- Turns a hollow drive shaft in a robot's elbow and carries one bearing of a second shaft inside it.
- Datum X = 0: end of a spacer on the hollow shaft, where this part stops. X grows toward the motors.
- Hollow shaft: 25.01 mm journal up to X = 19.5. Key 8 mm wide, 1.9 mm proud, X = 0.5 to 18.5.
- Pinion: module 1.5, 36 teeth, 20°, X = 18.5 to 31.5, axis 87 mm away.
- Inner shaft's bearing: 12 x 32 x 10 mm, X = 21 to 31, outer ring turning with this part.
- The next gear's rim begins at X = 35.
- Around the axis: bore 40 mm up to X = 4, then 46 mm up to X = 12. Screw heads reach X = 16 on a ring 49 to 63 mm across.
- 15 N m peak, about 1,750 rpm, greased.
- Quantity: 400 a year.

The 87 mm centre distance gives 80 teeth and a 123 mm tip. The 12 mm rim sits at X = 19 to 31, 3 mm clear of the screw heads and 4 mm from the next gear.

The shaft ends near the rim, so the grip must come from a hub that reaches back to the spacer through the 40 mm bore. A 38 mm hub clears it by 1 mm a side. Its bore of 24.98 mm presses 0.03 mm on the journal. The key carries 15 / 0.0125 = 1,200 N over 1.9 x 10 mm of straight flank, or 63 MPa, and 4.3 mm of hub stays over the keyway.

The bearing goes into the rim itself, in a seat of 32.03 mm, 10 mm deep. The play leaves room for retaining compound, and the narrower hub bore is the ring's shoulder.

The piece is 16MnCr5, turned, broached and hobbed, then hardened. Both seats and the flanks are ground afterwards, so they run true to each other.

CAD program (build123d, mm):

```python
"""Bend wheel. z = 0 is its face toward the motors, and z grows toward the spacer: the brief's X is 31 - z."""

import math
from typing import NamedTuple
from build123d import *

Z = Vector(0, 0, 1)


class Wheels(list):
    """An outline drawn anticlockwise round circles (u, v, radius), like a belt; a negative radius is a hollow."""

    def circles(self, inset):
        return [(Vector(u, v), r - inset) for u, v, r in self]

    def face(self, inset=0):
        circles, normals, edges = self.circles(inset), [], []
        pairs = list(zip(circles, circles[1:] + circles[:1]))
        for (a, ra), (b, rb) in pairs:
            normals.append((b - a).normalized().rotate(Axis.Z, -math.degrees(math.acos((ra - rb) / (b - a).length))))
        for k, ((a, ra), (b, rb)) in enumerate(pairs):
            before, after = normals[k - 1], normals[k]
            if ra:
                edges.append(Edge.make_tangent_arc(a + before * ra, Z.cross(before), a + after * ra))
            edges.append(Edge.make_line(a + after * ra, b + after * rb))
        return Face(Wire(edges))


class Corners(Wheels):
    """An outline drawn anticlockwise through corners (u, v, radius)."""

    def circles(self, inset):
        points, out = [Vector(u, v) for u, v, _ in self], []
        for k, (_, _, r) in enumerate(self):
            a, b = (points[k] - points[k - 1]).normalized(), (points[(k + 1) % len(self)] - points[k]).normalized()
            if r:
                r = max(r - inset, min(r, 3) / 2) if a.cross(b).Z > 0 else -r - inset
            out.append((points[k] + Z.cross(a + b) * ((r + inset) / (1 + a.dot(b))), r))
        return out


def oblong(u0, v0, u1, v1, r=0):
    return Corners([(u0, v0, r), (u1, v0, r), (u1, v1, r), (u0, v1, r)])


CLEARANCE = {3: 3.4, 4: 4.5, 5: 5.5, 6: 6.6, 8: 9, 10: 11, 12: 13.5, 16: 17.5, 20: 22}


class Round(NamedTuple):
    """A turned piece from z = 0 up: (diameter, where it ends) outside and inside."""
    outside: list
    inside: list = ()
    edge: float = 0.5
    neck: tuple = ()  # the groove in which a hob runs out or a set screw bears: diameter, from, to
    relief: tuple = ()  # the groove in a blind bore in which a slotting tool runs out

    @property
    def length(self):
        return self.outside[-1][1]

    def contour(self, inner=False):
        """(diameter, z) along the outside or the bore, with a chamfer on each edge that stands proud."""
        steps, sign, points, start = (self.inside or [(0, self.length)]) if inner else self.outside, -1 if inner else 1, [], 0
        for k, (d, end) in enumerate(steps):
            a, b = (min(self.edge, max(sign * (d - steps[n][0]) / 4, 0)) if 0 <= n < len(steps) else self.edge for n in (k - 1, k + 1))
            plain = inner and d < 11.5  # a drilled hole
            points += [(d - 2 * sign * a, start), (d, start + a)] if a and not plain else [(d, start)]
            points += [(d, end - b), (d - 2 * sign * b, end)] if b and not plain else [(d, end)]
            start = end
        return points


FIT = 0.03
PRESS = 0.02
KEYS = {12: (4, 4, 2.5), 17: (5, 5, 3), 19: (6, 6, 3.5), 24: (8, 7, 4), 25: (8, 5, 3.1), 35: (10, 8, 5)}  # DIN 6885 (25: its low form) by shaft: width, height, depth in the shaft
WRIST_MODULE = 1.5
WRIST_TEETH = (36, 80)
BACKLASH = 0.1  # a default that this wheel does not use
GROUND_BACKLASH = 0.025  # by which this wheel's teeth are thinned, in modules: their flanks are ground after hardening
TUBE = 25


def tip(module, teeth):
    return module * (teeth + 2)


WHEEL_TIP = tip(WRIST_MODULE, WRIST_TEETH[1])
FACE_WIDTH = 12
BEND_WHEEL = Round([(WHEEL_TIP, FACE_WIDTH), (44, 14), (38, 31)], [(32 + FIT, 10), (TUBE - PRESS, 31)])


def turned(profile, plane=Plane.XY, mode=Mode.ADD):
    """Revolves (diameter, height) points about the plane's normal."""
    section = Face(Wire.make_polygon([plane.from_local_coords((d / 2, 0, h)) for d, h in profile]))
    revolve(section, Axis(plane.origin, plane.z_dir), mode=mode)


def disc(d, z0, z1, plane=Plane.XY, bore=0, mode=Mode.ADD):
    turned([(bore, z0), (d, z0), (d, z1), (bore, z1)], plane, mode)


def prism(outline, plane, height, inset=0, mode=Mode.ADD):
    extrude(plane * outline.face(inset), height, dir=plane.z_dir, mode=mode)


def holes(profile, planes):
    with BuildPart() as tool:
        turned(profile)
    add([tool.part.moved(p.location) for p in planes], mode=Mode.SUBTRACT)


def passed(*sets):
    """Clearance holes, with their spot faces or counterbores."""
    for b in sets:
        d, (wide, high) = CLEARANCE[b.m], b.spot or (0, 0)
        holes([(0, 0), (d, 0), (d, b.grip), *([(wide, b.grip), (wide, b.grip + high)] if b.spot else []), (0, b.grip + high)], b.planes())


def lathed(shape):
    turned(shape.contour() + shape.contour(inner=True)[::-1])
    if shape.neck:
        disc(2 * shape.neck[0], *shape.neck[1:], bore=shape.neck[0], mode=Mode.SUBTRACT)
    if shape.relief:
        disc(*shape.relief, mode=Mode.SUBTRACT)


def keyway_reach(shaft):
    _, height, sunk = KEYS[shaft]
    return shaft / 2 - sunk + height + 0.3


def keyway(shaft, z0, z1, plane=Plane.XY):
    """In a hub, toward +x."""
    prism(oblong(0, -KEYS[shaft][0] / 2, keyway_reach(shaft), KEYS[shaft][0] / 2), plane.offset(z0), z1 - z0, mode=Mode.SUBTRACT)


def half_tooth(module, teeth, r, backlash=BACKLASH):
    """Half the angle, in degrees, that a 20 degree involute tooth takes at radius r."""
    def involute(a):
        return math.tan(a) - a
    pitch, pressure = module * teeth / 2, math.radians(20)
    return math.degrees((math.pi * module / 2 - backlash) / (2 * pitch) + involute(pressure) - involute(math.acos(min(pitch * math.cos(pressure) / r, 1))))


def hobbed(module, teeth, z0, z1, backlash=BACKLASH):
    """Cuts the tooth gaps; a tooth stands on +x."""
    pitch = module * teeth / 2
    radii = (pitch - 1.25 * module, pitch, pitch + 1.05 * module)
    lower = [Vector(r, 0, z0).rotate(Axis.Z, half_tooth(module, teeth, r, backlash)) for r in radii]
    upper = [Vector(r, 0, z0).rotate(Axis.Z, 360 / teeth - half_tooth(module, teeth, r, backlash)) for r in radii]
    gap = Face(Wire([Edge.make_three_point_arc(*lower), Edge.make_tangent_arc(lower[2], Z.cross(lower[2]), upper[2]), Edge.make_three_point_arc(*upper[::-1]), Edge.make_line(upper[0], lower[0])]))
    extrude([gap.rotate(Axis.Z, 360 * k / teeth) for k in range(teeth)], z1 - z0, dir=Z, mode=Mode.SUBTRACT)


shape = BEND_WHEEL
module = WRIST_MODULE
teeth = WRIST_TEETH[1]
z0 = 0
z1 = FACE_WIDTH
shaft = TUBE
keyed = (0, BEND_WHEEL.length)
bolts = None

with BuildPart() as gear:
    lathed(shape)
    if shaft:
        keyway(shaft, *keyed)
    if bolts:
        passed(bolts)
    hobbed(module, teeth, z0, z1, GROUND_BACKLASH * module)

result = gear.part
```
